One revolution of a crankshaft in a toy dog's head, taking 2.2 s, must nudge the left ear, the jaw and the right ear one after another. Three round-ended push rods, 4 mm thick, point at the shaft from left, front and right; at rest their ends are 5.5 mm from its axis, and each must move out 3 mm. Measured along the shaft from the face of the crank's gear, the rods lie at 21.4 mm. Between 9.5 and 13.5 mm, shaft and part pass through a 7.65 mm plastic bearing. The shaft is a 4 mm steel hexagon. The gear's face has a notch 2.1 mm wide and 1.45 mm deep, between radii 2.25 and 3.7 mm, and the lift must come opposite it. The rods push back with less than 1 N, but a held ear can stall the drive at 0.23 N m.

Since the three rods already point in different directions, a single lobe can serve them all in turn. The cam is an egg with a base radius of 5.5 mm and a rounded nose reaching 8.5 mm, which gives the 3 mm lift. At 4.3 mm it is slightly wider than the rods.

The cam sits beyond the bearing, so it carries a long sleeve that passes through it to the gear. Sleeve and cam are one acetal moulding, and the sleeve itself is the shaft's journal. Its draft brings it to about 7.5 mm inside the bearing.

A hexagon shaft would accept the cam in six positions, five of them wrong. A tooth on the sleeve's end, 1.6 mm wide and 1.2 mm high, enters the gear's notch in only one, and the cam won't seat otherwise. The tooth begins 2.5 mm from the axis, so the chamfer at the bore's mouth is only 0.1 mm and ends at 2.45 mm. At 0.4 mm, like the bore's inner lead-in, it would reach 2.75 mm; the tooth would overhang it by 0.25 mm and catch the mould's core. The shaft's end has a chamfer of its own, which leads it in.

The sleeve grips the hexagon over 7 mm with a 0.06 mm press; the rest of the bore is round and free. A pocket in the thick nose evens out the wall.

The part in build123d (millimetres):

```python
"""Head cam. An egg that lifts the left ear, the jaw and the right ear in turn. Its sleeve runs in the bearing, and seats on the crank gear only with its tooth in the notch.
Z = 0 is the bearing's end nearest the gear. The gear's face lies at Z = 9.5, and distances from it to the bearing and the rods run toward -Z."""

import math
from build123d import *

DRAFT = 0.6
LEAD_IN = 0.4
MOUTH_LEAD_IN = 0.1  # at the bore's mouth, where a larger one would undercut the tooth
PRESS = 0.06
SHAFT_AF = 4
CRANK_GEAR_Z = (9.5, 14)
SLEEVE_D = 7.5
SLEEVE_TOOTH = (1.6, 1.2)
HEAD_CASE_Z = 43.1  # height in the head of Z = 0 here, where Z points down; ROD_Z is the rods' height in the head
ROD_Z = 55
EGG_R = 5.5
EGG_LIFT = 3
EGG_W = 4.5
CRANK_GRIP = 7


def peg(at, d, tip, root, draft=DRAFT):
    """A round boss or core pin along Z: d across at its tip, and wider toward its root."""
    base = Plane((*at, tip), x_dir=(1, 0, 0), z_dir=(0, 0, root - tip))
    grow = abs(root - tip) * math.tan(math.radians(draft))
    return Solid.make_cone(d / 2, d / 2 + grow, abs(root - tip), base) if draft else Solid.make_cylinder(d / 2, abs(root - tip), base)


def lead_in(at, d, mouth, way, size=LEAD_IN):
    """The chamfer of a bore that runs from its mouth along Z (way 1) or against it (-1)."""
    return Solid.make_cone(d / 2 + size, d / 2 - 0.1, size + 0.1, Plane((*at, mouth), x_dir=(1, 0, 0), z_dir=(0, 0, way)))


def block(x, y, tip, root, draft=DRAFT):
    """A rib or pocket along Z over the spans x and y at its tip, and wider toward its root."""
    grow = abs(root - tip) * math.tan(math.radians(draft))
    if not draft:
        return Solid.make_box(abs(x[1] - x[0]), abs(y[1] - y[0]), abs(root - tip), Plane((min(x), min(y), min(tip, root))))
    frame = lambda z, g: Wire.make_polygon([(min(x) - g, min(y) - g, z), (max(x) + g, min(y) - g, z), (max(x) + g, max(y) + g, z), (min(x) - g, max(y) + g, z)])
    return Solid.make_loft([frame(tip, 0), frame(root, grow)], ruled=True)


def span(centre, size):
    return centre - size / 2, centre + size / 2


def hexagon(af, z0, z1):
    corners = [(af / math.sqrt(3) * math.cos(k * math.pi / 3), af / math.sqrt(3) * math.sin(k * math.pi / 3), z0) for k in range(6)]
    return Solid.extrude(Face(Wire.make_polygon(corners)), (0, 0, z1 - z0))


def pressed_bore(mouth, start, end):
    """For a hexagon shaft: round from the mouth, then through a lead-in to the hexagon that grips."""
    way, round_d = math.copysign(1, end - mouth), 4.7
    return peg((0, 0), round_d, start, mouth).fuse(hexagon(SHAFT_AF - PRESS, start, end), lead_in((0, 0), round_d - 0.8, start, way), lead_in((0, 0), round_d, mouth, way, MOUTH_LEAD_IN))


def rod_level():
    """The push rods' axes in the head gearbox."""
    return HEAD_CASE_Z - ROD_Z


def sleeve_tooth(play):
    (wide, high), end = SLEEVE_TOOTH, CRANK_GEAR_Z[0]
    return block((2.5 - play, 3.45 + play), span(0, wide + 2 * play), end - 0.1, end + high + play, 0)


z, nose_r, end = span(rod_level(), EGG_W - 0.2), 3.5, CRANK_GEAR_Z[0]
reach = EGG_R + EGG_LIFT - nose_r
sin = (EGG_R - nose_r) / reach
touch = lambda centre, r, way: (centre - r * sin, way * r * math.sqrt(1 - sin * sin))
with BuildPart() as cam:
    with BuildSketch(Plane.XY.offset(z[0])):
        with BuildLine():
            ThreePointArc(touch(0, EGG_R, 1), (EGG_R, 0), touch(0, EGG_R, -1))
            ThreePointArc(touch(-reach, nose_r, 1), (-reach - nose_r, 0), touch(-reach, nose_r, -1))
            for way in (1, -1):
                Line(touch(0, EGG_R, way), touch(-reach, nose_r, way))
        make_face()
    extrude(amount=z[1] - z[0])
    add(peg((-reach - 0.4, 0), 2.8, z[1] - 1.4, z[0]), mode=Mode.SUBTRACT)
    add([peg((0, 0), SLEEVE_D - 0.28, end, z[1] - 0.5), sleeve_tooth(0)])
    add([pressed_bore(end, end - 0.5, end - 0.5 - CRANK_GRIP), peg((0, 0), 4.7, end - 0.5 - CRANK_GRIP, z[0] - 1)], mode=Mode.SUBTRACT)

result = cam.part
```
